Customers clip their own action camera on the nose of a rented quadcopter. The piece that holds it gets the first blow when the craft turns over.

1. The camera weighs 160 g. Its foot has two fingers, 3 mm thick, for an M5 cross bolt, and its centre is about 25 mm above that bolt. It is tilted by hand.
2. Design load: 13 N in any direction.
3. The mount sits on a flat plate. Four M3 screws pass at the corners of a rectangle 16.5 mm long and 27.5 wide, and must stay tight for months.
4. Battery leads rise through an opening in the plate, which begins 17 mm behind the rectangle's centre. They pass the plate 29 mm behind that centre, lean forward above it and need their room.
5. After a crash it should spring back, and not pass the whole shock to camera or plate.
6. Outdoors, 2,000 a year.

Springing back after a blow calls for an elastomer, so the mount is TPU, injection moulded, with a slide for the cross hole.

Three fingers take the camera's two between them. They are 3 mm thick at the bolt with gaps of 3.2, and taper slightly upward for the mould. The bolt is 9.8 mm above the plate. With the camera's centre 25 mm higher, 13 N fore or aft bends the fingers' feet with about 420 N mm. Three sections of 3.15 x 15.8 mm take this at about 1.1 MPa; a sideways load is to be tested. A low apron ties the feet together at the front.

The left finger has a boss with a 9 mm recess for the bolt's head, which leaves 1.8 mm of the finger under it.

TPU would creep under the four screws, so their holes are 4.5 mm wide for metal spacers 2 mm long. The base is 2.2 mm thick and is squeezed by just 0.2. It ends 12.75 mm behind the rectangle's centre, clear of the leads.

The part in CadQuery (millimetres):

```python
"""Action camera mount. Three fingers for an action camera, on z = 0, the plate's top.

x points forward, and the centre of the four screws is at x = 89.75, y = 0.
HINGE_Z and ROOF_Z, the plate's top, are heights above the ground under the craft.
"""

import cadquery as cq

BOTTOM_Z, BOTTOM_T, ARM_T, MIDDLE_T, TOP_T = 6, 2.5, 5, 2, 2
POST_L = 20
PRESS_NUT_H = 1.5
ARM_Z = BOTTOM_Z + BOTTOM_T
MIDDLE_Z = ARM_Z + ARM_T
DECK_Z = MIDDLE_Z + MIDDLE_T
POST_Z = DECK_Z + PRESS_NUT_H
TOP_Z = POST_Z + POST_L
ROOF_Z = TOP_Z + TOP_T
CHEEK_Y, CHEEK_T = 11, 5.5
CHEEK_SCREW_Y = CHEEK_Y + CHEEK_T / 2
CHEEK_TOP_X = (81.5, 98)


def pairs(points):
    """Each point, and its twin on the right side."""
    return [(x, side * y) for x, y in points for side in (1, -1)]


MOUNT_SCREWS = pairs([(x, CHEEK_SCREW_Y) for x in CHEEK_TOP_X])
DRAFT = 1
SEAT_T = 2
SPACER_D = 4.5
SEAT_SQUEEZE = 0.2
MOUNT_HALF = [(100, 5), (105, 8.5), (105, 13), (101, 17.5), (94, 17.5), (92, 15), (87, 15), (85, 17.5), (78, 17.5), (77, 10), (80, 6)]
HINGE_X, HINGE_Z, FINGER_T, FINGER_GAP, HINGE_HOLE = 90, 48.8, 3, 3.2, 5.3  # the three-finger action camera standard
HINGE_HALF = 1.5 * FINGER_T + FINGER_GAP
FINGER = [(8, -8.8), (7, 2.6), (2.8, 6.8), (-2.8, 6.8), (-7, 2.6), (-8, -8.8)]
APRON_X, APRON_T, APRON_H = 98.3, 1.8, 5.5
BOLT_BOSS, BOLT_BOSS_R, BOLT_HEAD, BOLT_SEAT = 3, 5.9, 9, 6.5


def whole(half):
    """A symmetric outline from its left half."""
    return half + [(x, -y) for x, y in reversed(half) if y]


def shape(points, radius):
    """A face through the points, with its corners rounded."""
    return cq.Sketch().polygon(points + points[:1]).vertices().fillet(radius)


z = HINGE_Z - ROOF_Z

plate = (
    cq.Workplane("XY")
    .placeSketch(shape(whole(MOUNT_HALF), 1))
    .extrude(SEAT_T + SEAT_SQUEEZE, taper=DRAFT)
)

finger_slabs = (
    cq.Workplane("XY", origin=(HINGE_X, 0, 0))
    .rarray(1, FINGER_T + FINGER_GAP, 1, 3)
    .rect(30, FINGER_T + 0.2)
    .extrude(2 * z, taper=0.6)
)
fingers = (
    cq.Workplane("XZ", origin=(HINGE_X, 20, z))
    .placeSketch(shape(FINGER, 1.5))
    .extrude(40)
    .intersect(finger_slabs)
)

boss_outline = (
    cq.Sketch()
    .circle(BOLT_BOSS_R)
    .push([(0, -(z - 1) / 2)])
    .trapezoid(2 * BOLT_BOSS_R + 0.4, z - 1, 88.6)
    .reset()
    .clean()
)
boss_slab = (
    cq.Workplane("XY", origin=(HINGE_X, HINGE_HALF, 0))
    .rect(30, 2 * BOLT_BOSS - 0.2)
    .extrude(2 * z, taper=DRAFT)
)
boss = (
    cq.Workplane("XZ", origin=(HINGE_X, HINGE_HALF + BOLT_BOSS, z))
    .placeSketch(boss_outline)
    .extrude(BOLT_BOSS + 1)
    .intersect(boss_slab)
)

apron = (
    cq.Workplane("XY", origin=(APRON_X, 0, 0))
    .placeSketch(cq.Sketch().rect(APRON_T, 2 * HINGE_HALF + 0.6).vertices().fillet(0.5))
    .extrude(APRON_H, taper=DRAFT)
)

result = (
    plate.union(fingers)
    .union(boss)
    .union(apron)
    .copyWorkplane(cq.Workplane("XY", origin=(0, 0, SEAT_T + SEAT_SQUEEZE)))
    .pushPoints(MOUNT_SCREWS)
    .hole(SPACER_D, SEAT_T + SEAT_SQUEEZE)
    .copyWorkplane(cq.Workplane("ZX", origin=(HINGE_X, 20, z)))
    .pushPoints([(0, 0)])
    .cboreHole(HINGE_HOLE, BOLT_HEAD, 20 - BOLT_SEAT, 40)
)
```
